- Removable cover for the right flank of a robot's base; behind it are a drive wheel and the wiring.
- Datum: x rearward from the drive axle, y outward from the centreline, z from the floor.
- Neighbouring covers end at x = −241.75 and begin again at x = 523.75. Outer face y = 250. Shared section, inward at z: 10 at 32, 0 from 60 to 184, 12.5 at 196.5 mm.
- Wheel: 176 mm across, outer face y = 220.
- A moving rubber edge comes down to z = 197.5, and its lip, inside y = 232.5, to 186.
- Supports with M5 threads: x = 153 and 477, z = 160, faces at y = 247.
- Front rest, without a screw: x = −215, z = 160, face at y = 247. Steel stops for knocks: x = −115 and 345, z = 60 to 160, faces at y = 230.
- Two 20 mm range sensors: x = 402 and 446, z = 147.
- A corner lamp fills z = 150 to 177, from x = 499 (top) and 510 (bottom) rearward.
- Wiped daily, knocked by trolleys. 150 a year.

The supports' faces lie 3 mm inside the outer face, which sets the wall: 3 mm ABS. I vacuum-form it, as a straight panel at this volume needs only a simple form.

The shared section leans inward at both edges, so the panel lifts straight off the form sideways. The same bends stiffen the long edges. The visible creases are rounded to 4 mm.

It is 762.5 mm long, leaving a 1.5 mm gap at each end. The upright part's inside stands 27 mm off the wheel, and the tube bonded to it 10.8 mm. The upper edge stays at least 1 mm below the moving rubber edge, outside its lip.

Two 5.5 mm holes take the M5 screws, and two 20 mm holes the sensors. The rear end is notched to the lamp's slanted outline.

The lower edge rises 3.5 mm at the wheel, and the upper edge is 4 mm lower everywhere except over it. Both are trimmed after forming.

The panel alone wouldn't withstand knocks. Its front end reaches 393 mm past the nearest screw and nothing would keep it from springing outward; beside the wheel, some 220 N would bend it the 18 mm that bring its lower edge onto the tyre (section 3600 mm⁴, ABS 2200 MPa). So two pieces are bonded inside before it is fitted: a 16 x 16 x 1.5 mm steel tube from x = −205 to 400 at z = 72, which meets the stops after 0.8 mm, and a 3 mm ABS tongue, 40 mm long and 60 mm high, at z = 100, which reaches 9 mm behind the front cover. Midway between the stops, which are 460 mm apart, the tube takes some 700 N before it yields, and has then bent 2.5 mm (section 2740 mm⁴, steel S235). Its adhesive is an elastic one, as ABS expands more with warmth than steel. Tube and tongue are pieces of their own, and I ask their designer for these sizes, with 0.2 mm for the glue under each. The panel is flat where they sit and needs no change for them, so the model is of the panel alone.

The model, in OpenSCAD:

```openscad
// Right side skirt: the panel alone. The steel tube and the tongue bonded inside it are pieces of their own.

$fn = 96;
eps = 0.01;

SIDES = [-1, 1];  // ahead of the wheel, behind it
CLEAR_5 = 5.5;  // clearance hole, ISO 273
WALL = 3;  // vacuum-formed ABS
SEAM = 1.5;  // gap between two covers
SKIRT_Y = 250;
SKIRT_Z = [32, 60, 184, 196.5];  // lower edge, two creases, upper edge
SKIRT_TUCK = 10;
CREASE_R = 4;
SKIRT_SEAM_X = -241;
TAIL_SEAM_X = 523;
TAIL_X = 555;
WHEEL_NOTCH = [206, 150, 3.5];  // in the side skirts' lower edge: mouth, top, height
WHEEL_CREST = [164, 148, 4];  // their upper edge has its full height only over the wheel: foot, top, height
LAMP_Z = [150, 177];
REAR_LAMP_X = 499;
REAR_LAMP_SLANT = 11;
LAMP_R = 2.5;
SONAR_D = 20;
SONAR_Z = 147;
SONAR_X = [402, 446];
SKIRT_SCREW_X = [153, 477];
SKIRT_SCREW_Z = 160;
FRAME_TOP = 197;

tuck = atan2(SKIRT_TUCK, SKIRT_Z[1] - SKIRT_Z[0]);

// Points [inward, z] of the skirts' section, that far inside the skin.
function skirt_line(inset) = [
    [SKIRT_TUCK + inset / cos(tuck), SKIRT_Z[0]],
    [inset, SKIRT_Z[1] + inset * tan(tuck / 2)],
    [inset, SKIRT_Z[2] - inset * tan(22.5)],
    [SKIRT_Z[3] - SKIRT_Z[2] + inset * sqrt(2), SKIRT_Z[3]]
];

function arc(centre, r, from, to, steps = 8) =
    [for (i = [0:steps]) let (a = from + (to - from) * i / steps) centre + r * [cos(a), sin(a)]];

module skirt_section() {
    skin = skirt_line(0);
    inside = skirt_line(WALL);
    centres = skirt_line(CREASE_R);
    polygon(concat(
        [skin[0]],
        arc(centres[1], CREASE_R, 180 + tuck, 180),
        arc(centres[2], CREASE_R, 180, 135),
        [skin[3]],
        [for (i = [3:-1:0]) inside[i]]
    ));
}

// Cuts a side view (x, z) into the skirt from its outer face.
module flank_cut(depth) {
    translate([0, SKIRT_Y + eps, 0])
        rotate([90, 0, 0])
            linear_extrude(depth + eps)
                children();
}

// The rear lamp, seen from the side.
module rear_lamp_side() {
    offset(r = LAMP_R) offset(delta = -LAMP_R)
        polygon([
            [REAR_LAMP_X, LAMP_Z[1]],
            [REAR_LAMP_X + REAR_LAMP_SLANT, LAMP_Z[0]],
            [TAIL_X + 10, LAMP_Z[0]],
            [TAIL_X + 10, LAMP_Z[1]]
        ]);
}

module wheel_notch() {
    mouth = WHEEL_NOTCH[0];
    top = WHEEL_NOTCH[1];
    height = WHEEL_NOTCH[2];
    polygon([
        [-mouth / 2, SKIRT_Z[0] - eps],
        [-mouth / 2, SKIRT_Z[0]],
        [-top / 2, SKIRT_Z[0] + height],
        [top / 2, SKIRT_Z[0] + height],
        [mouth / 2, SKIRT_Z[0]],
        [mouth / 2, SKIRT_Z[0] - eps]
    ]);
}

// What is cut off above the upper edge, ahead of (side -1) or behind (1) the wheel.
module upper_edge(side) {
    foot = WHEEL_CREST[0];
    top = WHEEL_CREST[1];
    height = WHEEL_CREST[2];
    end = side > 0 ? TAIL_SEAM_X + SEAM : SKIRT_SEAM_X - SEAM;
    polygon([
        [side * top / 2, SKIRT_Z[3]],
        [side * foot / 2, SKIRT_Z[3] - height],
        [end, SKIRT_Z[3] - height],
        [end, FRAME_TOP],
        [side * top / 2, FRAME_TOP]
    ]);
}

module right_side_skirt() {
    difference() {
        translate([SKIRT_SEAM_X + SEAM / 2, SKIRT_Y, 0])
            rotate([90, 0, 90])
                linear_extrude(TAIL_SEAM_X - SKIRT_SEAM_X - SEAM)
                    mirror([1, 0])
                        skirt_section();

        flank_cut(2 * WALL)
            rear_lamp_side();

        flank_cut(10) {
            for (x = SONAR_X)
                translate([x, SONAR_Z]) circle(d = SONAR_D);
            for (x = SKIRT_SCREW_X)
                translate([x, SKIRT_SCREW_Z]) circle(d = CLEAR_5);
        }

        flank_cut(2 * SKIRT_TUCK) {
            wheel_notch();
            for (side = SIDES)
                upper_edge(side);
        }
    }
}

right_side_skirt();
```
